The swing-arm pins of a tracked robot need support at their outer ends, where stones and hoses strike. Measured rearward and up from the front pin, the pins have M8 threads at (0, 0), (56, 0), (380, 0), (436, 0) and (316, 63), and two stiff ties have M12 threads at (113, 136) and (218, 46). A guard with 6.6 mm holes at (−70, 48), (26, −46) and (308, −12) is carried 5 mm further out. The track's upper run passes 165 mm above the front pin and rises 18 mm per 100 mm rearward; axle heads 18 mm across at (−67, 123, 313, 503; −87) rise 16 mm through the same plane. When the 300 kg robot rests on one wheel a side, that arm's pin carries about 0.8 kN at its outer end; 60 a year.

The 0.8 kN at the pin's outer end comes on this plate in full. Even if the M8 screw alone bears it, it presses on 6 mm of plate with only 800 / (8 × 6) = 17 MPa, so a light plate is enough: 6 mm 6061-T6, laser-cut and powder coated.

The two ties hold it in place with 13.5 mm holes. The pins get 9 mm holes, so that the plate lies on their ends and all five screws go in without being forced. The guard's three holes are tapped M6, and the full 6 mm of plate gives one diameter of thread.

The outline follows the pins and stays under the track's upper run. Its long lower edge lies 28 mm below the pins, above the rising axle heads, with one lobe going lower to reach the guard's bottom screw between two axles. A window between the front pins and the upper tie saves weight. Corners are rounded to 8 mm.

CAD program (build123d, mm):

```python
"""Outer frame. x runs rearward and y up; the front pin, the brief's datum, lies at (-248, 180)."""

import math
from build123d import *

SIDES = (-1, 1)  # front and rear pin of a pair
CLEAR = {3: 3.4, 4: 4.5, 5: 5.5, 6: 6.6, 8: 9.0, 10: 11.0, 12: 13.5, 20: 21.0}  # ISO 273 medium, but fine for M20


def sind(angle):
    return math.sin(math.radians(angle))


def cosd(angle):
    return math.cos(math.radians(angle))


BOGIE_Y = (-220, 160)
PIVOT_SPREAD, PIVOT_Z = 28, 180
OUTER_T = 6
PIVOTS = [(y + way * PIVOT_SPREAD, PIVOT_Z) for y in BOGIE_Y for way in SIDES]
PINS = PIVOTS + [(68, 243)]  # the last is only a distance piece
TIES = [(-135, 316), (-30, 226)]  # the two stiff ties that hold this plate
OUTER_FRAME = [(-335, 205), (-335, 250), (-305, 288), (-255, 312), (-135, 343), (-95, 330), (-90, 250), (-38, 250),
               (35, 273), (182, 263), (212, 200), (212, 152), (-190, 152), (-205, 120), (-239, 120), (-275, 165)]
GUARD_SCREWS = [(-318, 228), (-222, 134), (60, 168)]


def outline(corners, radius=0):
    """A polygon with rounded corners."""
    area = sum(a[0] * b[1] - a[1] * b[0] for a, b in zip(corners, corners[1:] + corners[:1]))
    with BuildSketch() as sketch:
        Polygon(*(corners if area > 0 else corners[::-1]), align=None)
        if radius:
            fillet(sketch.vertices(), radius)
    return sketch.sketch


def tangents(circles):
    """For circles (x, y, r) in anticlockwise order: the outward direction of the tangent from each to the next."""
    pairs = zip(circles, circles[1:] + circles[:1])
    return [math.degrees(math.atan2(b[1] - a[1], b[0] - a[0]) - math.acos((a[2] - b[2]) / math.dist(a[:2], b[:2]))) for a, b in pairs]


def wrapped(circles, grow=0):
    """The outline of a band that is wrapped round circles."""
    ways = tangents(circles)

    def on(k, angle):
        x, y, r = circles[k % len(circles)]
        return x + (r + grow) * cosd(angle), y + (r + grow) * sind(angle)

    with BuildSketch() as sketch:
        with BuildLine():
            for k, way in enumerate(ways):
                ThreePointArc(on(k, ways[k - 1]), on(k, ways[k - 1] + (way - ways[k - 1]) % 360 / 2), on(k, way))
                Line(on(k, way), on(k + 1, way))
        make_face()
    return sketch.sketch


def holes(points, d):
    """Round holes in the sketch that is being drawn."""
    with Locations(*points):
        Circle(d / 2, mode=Mode.SUBTRACT)


with BuildPart() as frame:
    with BuildSketch():
        add(outline(OUTER_FRAME, 8))
        add(wrapped([(-275, 225, 18), (-135, 225, 18), (-140, 258, 18), (-275, 260, 18)]), mode=Mode.SUBTRACT)
        holes(PINS, CLEAR[8])
        holes(TIES, CLEAR[12])
        holes(GUARD_SCREWS, 6)
    extrude(amount=OUTER_T)

result = frame.part
```
